Corner leg for the base of a winding machine. It holds up the deck, and a cabinet and a cover panel are screwed to it. One per machine, 30 machines a year.

Datum: the leg's axis, at the top of the frame below; its long tube's outer face lies 41.3 mm to the rear, and its cross tube's 41.3 mm to the side.

- Height to the deck's underside: 567 mm.
- Two steel rails, 82.55 mm square, butt against the inner faces, with their tops at deck level.
- Rear face: a 1.9 mm panel, held by M6 x 10 screws on the centre line at 32.5, 262.5 and 502.5 mm.
- Side face: a cabinet with a 1.9 mm back, held by M8 x 20 screws on the centre line at 62.5, 292.5 and 525.8 mm.
- The machine weighs about 950 kg. On uneven ground two legs may carry it all, 4.7 kN each.
- The floor plate leaves the corner free for 92 mm from both outer faces.

Weight hardly matters here. The tube's section is about 2650 mm², so 4.7 kN gives 4700 / 2650 = 1.8 N/mm². The screws decide the wall.

Once the leg is welded between frame and deck, nobody can put a nut inside it. The threads must therefore be in the wall itself. At 9.53 mm it gives an M8 screw more than seven turns of 1.25 mm pitch, and it takes the panel's M6 screws as well. A thin wall would need inserts.

I use the rails' own size, 82.55 mm square, so the outer faces come flush with the frame, and panel and cabinet lie flat.

S235 tube is sawn square to 567 mm and welded at both ends. Three M6 holes go through the rear wall and three M8 holes through the side wall. Each passes one wall only, and the M8 screws run on into the hollow.

The part in OpenSCAD (millimetres):

```openscad
// Far rear leg. The origin is on its axis at mid-height, 283.5 above the brief's datum;
// -X is the rear, and +Y the cabinet's side.

$fn = 96;
eps = 0.01;

PL10 = 9.53;
PL25 = 25.4;
DECK_Z = 750;
TUBE = 82.55;
TUBE_WALL = PL10;  // the wall is tapped M8 for the cabinets
TUBE_R = 12.7;
SKID_Z = 75;
LEG_Z = [SKID_Z + TUBE, DECK_Z - PL25];
TOP_RAIL_Z = LEG_Z[1] - TUBE / 2;
PANEL_Z = 440;
PANEL_SCREW_D = 6;
PANEL_SCREW_ZS = [-250, -20, 220];  // from PANEL_Z
CAB_BOLT_D = 8;
CAB_BOLT_ZS = [220, 450, TOP_RAIL_Z];

function mid(pair) = (pair[0] + pair[1]) / 2;
function extent(pair) = pair[1] - pair[0];

module rounded_square(size, r) {
    offset(r = r) offset(delta = -r) square(size, center = true);
}

module frame_tube(length) {
    difference() {
        linear_extrude(height = length, center = true)
            rounded_square(TUBE, TUBE_R);
        linear_extrude(height = length + 2 * eps, center = true)
            rounded_square(TUBE - 2 * TUBE_WALL, TUBE_R - TUBE_WALL);
    }
}

difference() {
    frame_tube(extent(LEG_Z));

    // panel screws, through the -X wall
    for (z = PANEL_SCREW_ZS)
        translate([0, 0, PANEL_Z + z - mid(LEG_Z)])
            rotate([0, -90, 0])
                cylinder(d = PANEL_SCREW_D, h = TUBE / 2 + eps);

    // cabinet bolts, through the +Y wall
    for (z = CAB_BOLT_ZS)
        translate([0, 0, z - mid(LEG_Z)])
            rotate([-90, 0, 0])
                cylinder(d = CAB_BOLT_D, h = TUBE / 2 + eps);
}
```
